This gear carries a stepper gearmotor's torque, at most 18 mN m at a crawl, to the wheel of a small desk robot at a ratio of 1:1. Measured from the gearbox's face, the 3 mm shaft is 10 mm long, round for the first 2 mm and then 2.5 mm across its flat, and leaves a 4 mm bush that stands 0.7 mm out; the wheel's acetal gear has 26 teeth of module 0.5, spans 7.0 to 10.5 mm and turns 13 mm to the side, and the wheel's own disc begins at 10.5 mm and overlaps the shaft's end. It runs greased at up to 65 rpm indoors, must stay on the shaft without a screw, and is needed 40,000 times a year.

Ratio, module and centre distance call for 26 teeth here too. PA6 runs well against the wheel's acetal and moulds cleanly at this size.

The teeth span 6.6 to 10.1 mm. That leaves 0.4 mm to the wheel's disc, which also stops the pinion from working off the shaft. The gears share 3.1 mm of face. At 18 mN m the tooth force is 18 / 6.5 = 2.8 N, or about 5 MPa at the tooth root.

The bore follows the D-shaped shaft with 0.06 mm of interference, so the flat carries the torque and the press fit holds the pinion. A hub runs back to 2 mm from the gearbox, just where the flat starts, for a long grip. A tapered mouth leads the shaft in.

Behind a 1.5 mm web the gear is hollowed out, which keeps the sections thin and even, so the teeth shrink evenly.

CAD program (CadQuery, mm):

```python
"""Wheel pinion."""

import math
import cadquery as cq

WALL = 1.5
DRAFT = 0.6
SLOPE = math.tan(math.radians(DRAFT))
PRESS = 0.06
SHAFT_D = 3
SHAFT_FLAT = 2.5
SHAFT_ROUND = 2
MODULE, BACKLASH, FACE = 0.5, 0.1, 3.5
WHEEL_TEETH = 26
TRACK = 53.6
TYRE_W = 4.6
MOTOR_X = 14


def turned(*points):
    """A half section (radius, z), revolved about z."""
    return cq.Workplane("XZ").polyline(points).close().revolve(360, (0, 0), (0, 1))


def post(d, root, tip):
    """A drafted round post or core pin, d across at its tip."""
    return turned((0, root), (d / 2 + abs(tip - root) * SLOPE, root), (d / 2, tip), (0, tip))


def teeth(count, z=0.0):
    """Outline of an involute spur gear of 20 degrees, with a tooth on +x."""
    pressure, pitch_r = math.radians(20), MODULE * count / 2
    base_r, tip_r, root_r = pitch_r * math.cos(pressure), pitch_r + MODULE, pitch_r - MODULE * 1.25
    involute = lambda a: math.tan(a) - a
    thick = MODULE * math.pi / 2 - BACKLASH / 2
    half = lambda r: thick / (2 * pitch_r) + involute(pressure) - involute(math.acos(min(base_r / r, 1)))
    at = lambda r, a: (r * math.cos(a), r * math.sin(a))
    flank = [root_r, pitch_r, tip_r]
    step = 2 * math.pi / count
    outline = cq.Workplane("XY", origin=(0, 0, z)).moveTo(*at(root_r, -half(root_r)))
    for k in range(count):
        a = k * step
        rise, fall = [at(r, a - half(r)) for r in flank], [at(r, a + half(r)) for r in flank[::-1]]
        outline = (
            outline.threePointArc(rise[1], rise[2])
            .lineTo(*fall[0])
            .threePointArc(fall[1], fall[2])
        )
        if k < count - 1:
            outline = outline.lineTo(*at(root_r, a + step - half(root_r)))
    return outline.close()


def d_section(less=0.0):
    """The motor shaft's section, with its flat on +y."""
    r = (SHAFT_D - less) / 2
    flat = SHAFT_FLAT - (SHAFT_D + less) / 2
    x = math.sqrt(r**2 - flat**2)
    return cq.Workplane("XY").moveTo(-x, flat).threePointArc((0, -r), (x, flat)).close()


PINION_Z1 = TRACK / 2 - TYRE_W / 2 - 0.4 - MOTOR_X


def shaft_lead_in():
    return turned(
        (0, SHAFT_ROUND),
        (SHAFT_D / 2 + 0.2, SHAFT_ROUND),
        (SHAFT_D / 2 - 0.6, SHAFT_ROUND + 0.5),
        (0, SHAFT_ROUND + 0.5),
    )


def make_wheel_pinion():
    """z runs along the motor's shaft, from the gearbox's face."""
    return (
        teeth(WHEEL_TEETH, z=PINION_Z1 - FACE)
        .extrude(FACE)
        .cut(post(9.2, PINION_Z1 - FACE, PINION_Z1 - WALL))
        .union(post(SHAFT_D + 2.6, PINION_Z1 - WALL, SHAFT_ROUND))
        .cut(d_section(PRESS).extrude(PINION_Z1))
        .cut(shaft_lead_in())
    )


result = make_wheel_pinion()
```
